Ten plates a year are needed to close the underside of a small indoor robot, flush with its rim, and carry its cells, caster and controller. From a datum under the column (mm, x left, y rearward), the case is 257 wide inside, from y = −143.5 to 39.5. Its screw lugs stand 3 above the rim at (±122.5, −137.5), (±122.5, −55), (±24, −137.5) and (±24, 33.5), and two 25 mm motors cross the plate's plane at y = 19, from |x| = 126.5 in to 66.5, and must slide 12 inward and drop out. A battery bay centred at (−72, −96) has screws at (±45.5, ±24) from its centre and an 83 × 64 door with a tongue 14 wide and 12 long behind; the caster, which takes 15 N up to 11 off its centre, has screws at (±15, −110 ± 12), and the controller stands on (72 ± 35, −82 ± 45), with trimmers to reach at (92, −125), (105, −116) and (91, −113). The controller's screws are M3, all others 2.9 mm tapping screws.

Everything asked for is an outline or a hole, so a flat sheet cut by laser does it without tooling. The lugs stand 3 mm inside the rim, so 3 mm ABS lies flush.

The caster is the main load. Suppose a 40 mm strip carried all of it to the front screws, at most 27.5 + 11 = 38.5 mm away: 15 × 38.5 / (40 × 3²/6) = 10 MPa, against about 40 for ABS.

The outline is 256 × 182 mm, which leaves 0.5 mm all round. Both rear corners are cut away beyond |x| = 50 and y = 5. That clears the motors by 1.5 mm in front and leaves room to slide them 12 mm inward before they drop.

The door opening has 0.3 mm of play. Holes for case and caster screws are 3.8 mm, since those patterns are spread over printed and bought parts. Bay and controller holes are 3.4 mm. Three 6 mm holes admit a screwdriver to the trimmers.

The model, in FreeCAD:

```python
"""Floor plate."""

import FreeCAD as App
import Part
from FreeCAD import Vector

SIDES = (-1, 1)
m3_clear = 3.4
m3_wide = 3.8
play, wide_play = 0.3, 0.5  # round printed and laser-cut pieces; the wider one over long spans
base_w, base_front, base_rear = 262, -146, 42
corner_r = 5
wall = 2.5
base_d, base_y = base_rear - base_front, (base_rear + base_front) / 2
lug_x, lug_middle_x, lug_front_y, lug_side_y, lug_rear_y = 122.5, 24, -137.5, -55, 33.5
side_lugs = [(s * lug_x, y) for s in SIDES for y in (lug_front_y, lug_side_y)]
middle_lugs = [(s * lug_middle_x, y) for s in SIDES for y in (lug_front_y, lug_rear_y)]  # they carry the caster's load
lug_places = side_lugs + middle_lugs
floor_t = 3
motor_notch_x, motor_notch_y = 50, 5  # a motor slides inward off its bracket and comes out below
caster_y = -110
caster_holes = (30, 24)
bay_x = -72
bay_y = -96
bay_lugs = [(s * 45.5, t * 24) for s in SIDES for t in SIDES]
caster_screws = [(s * caster_holes[0] / 2, caster_y + t * caster_holes[1] / 2) for s in SIDES for t in SIDES]
door_size = (83, 64)
door_tongue = (14, 12)
controller_x = 72
controller_y = -82
controller_holes = [(s * 35, t * 45) for s in SIDES for t in SIDES]
trimmers, trimmer_hole = {"Right": (20, -43), "Left": (33, -34), "Contrast": (19, -31)}, 6  # under the controller, set through the floor


def rounded_plate(width, depth, radius, x=0, y=0):
    """A plate as thick as the floor, centred on (x, y), with its upright edges rounded."""
    plate = Part.makeBox(width, depth, floor_t, Vector(x - width / 2, y - depth / 2, 0))
    return plate.makeFillet(radius, [e for e in plate.Edges if e.BoundBox.ZLength > floor_t / 2])


def door_outline(gap):
    door = rounded_plate(door_size[0] + 2 * gap, door_size[1] + 2 * gap, 2)
    tongue = rounded_plate(door_tongue[0] + 2 * gap, 2 * (door_tongue[1] + gap), 4, 0, door_size[1] / 2)
    return door.fuse(tongue).removeSplitter()


def holes(diameter, places, x=0, y=0):
    return [Part.makeCylinder(diameter / 2, floor_t, Vector(x + px, y + py, 0)) for px, py in places]


floor = rounded_plate(base_w - 2 * (wall + wide_play), base_d - 2 * (wall + wide_play), corner_r - wall, 0, base_y)

cuts = [
    rounded_plate(base_w - 2 * motor_notch_x, 2 * (base_rear - motor_notch_y), 3, s * base_w / 2, base_rear)
    for s in SIDES
]
cuts.append(door_outline(play).translated(Vector(bay_x, bay_y, 0)))
cuts += holes(m3_clear, bay_lugs, bay_x, bay_y)
cuts += holes(m3_wide, lug_places)
cuts += holes(m3_wide, caster_screws)
cuts += holes(m3_clear, controller_holes, controller_x, controller_y)
cuts += holes(trimmer_hole, trimmers.values(), controller_x, controller_y)

result = floor.cut(cuts).removeSplitter()
Part.show(result)
```
